- Cross wall between the payload bay and the avionics bay of a survey drone.
- Datum: centreline, top of the payload plate; z up. The wall stands on the plate and may reach z 98.
- Side plates: inner faces at x ±72, 3 mm thick, with slots 20.3 high centred at z 46.
- Avionics deck: two tabs, 16 × 3 mm, centred at x ±28, z 10.5.
- Payload socket: body 12.4 × 5.8, at x 26, z 89.
- Leads up to 6.3 mm thick pass on both sides, between x 46 and 67.5 and between z 21.5 and 75.5.
- Load: about 60 N downward from the payload plate in a hard landing.
- It is glued into a foam body, whose bay is 144 wide here and has lower corners of radius 12. Mass matters.
- Yearly need: 400.

Everything that meets this wall does so at right angles, so tabs and slots in flat sheet locate it all without a jig. I choose 3 mm plywood, cut by laser and sealed with paint: it is light and glues well to foam and to the other plates.

Tabs 20 mm high reach 3 mm into the side plates. The deck's slots are 16.3 × 3.3, which leaves room for glue. The lower corners slope in to x ±50.

Each side has a 24 × 60 window from x 44 to 68, which takes the leads. A middle window, 72 × 59, saves weight. Posts 8 mm wide stand between the windows, and the strip above them is at least 17 high, so the socket's hole still has 5 mm of wood below it. Sixty newtons is little for these sections; the glued lower edge carries it.

The model, in CadQuery:

```python
"""Rear bulkhead, in the drone's frame: y runs aft, and z counts from the ground. The brief's z 0, the top of the payload plate, is z 124 here."""

import cadquery as cq

BAY_ROOF = 222
PAYLOAD_REAR = 538
PAYLOAD_HALF = 72
PAYLOAD_FLOOR = 124
PLY = 3
SLOT_PLAY = 0.3
TAB_Z = (160, 180)
BULKHEAD_Z = (115, PAYLOAD_FLOOR)
DECK_TABS = (-28, 28)
PAYLOAD_SOCKET = (12.4, 5.8, 7)
PAYLOAD_SOCKET_AT = (26, 213)
DECK_Z = 133
GAP = 0.1


def sheet():
    """The aft face of the bulkhead; extrusions from it run forward."""
    return cq.Workplane("XZ", origin=(0, PAYLOAD_REAR + PLY, 0))


def bulkhead_wall(low):
    """The wall without its tabs; low is the height of its lower edge, which stands on the payload plate."""
    half = [(50, low), (PAYLOAD_HALF, low + 13), (PAYLOAD_HALF, BAY_ROOF)]
    return (
        sheet()
        .polyline(half + [(-x, z) for x, z in reversed(half)])
        .close()
        .extrude(PLY)
        .edges("|Y").edges(">>Z[1]").fillet(8)
        .edges("|Y").edges("<Z").fillet(4)
    )


tabs = (
    sheet()
    .center(0, sum(TAB_Z) / 2)
    .rect(2 * (PAYLOAD_HALF + PLY), TAB_Z[1] - TAB_Z[0])
    .extrude(PLY)
)
room = (
    sheet()
    .center(0, (146 + 205) / 2)
    .rect(2 * 36, 205 - 146)
    .extrude(PLY)
    .edges("|Y").fillet(8)
)
side_windows = (
    sheet()
    .pushPoints([(-56, 173), (56, 173)])
    .rect(24, 60)
    .extrude(PLY)
    .edges("|Y").fillet(4)
)
socket = (
    sheet()
    .center(*PAYLOAD_SOCKET_AT)
    .rect(PAYLOAD_SOCKET[0] + GAP, PAYLOAD_SOCKET[1] + GAP)
    .extrude(PLY)
)
deck_slots = (
    sheet()
    .pushPoints([(x, DECK_Z + PLY / 2) for x in DECK_TABS])
    .rect(16 + SLOT_PLAY, PLY + SLOT_PLAY)
    .extrude(PLY)
)

result = (
    bulkhead_wall(BULKHEAD_Z[1])
    .union(tabs)
    .cut(room)
    .cut(side_windows)
    .cut(socket)
    .cut(deck_slots)
)
```
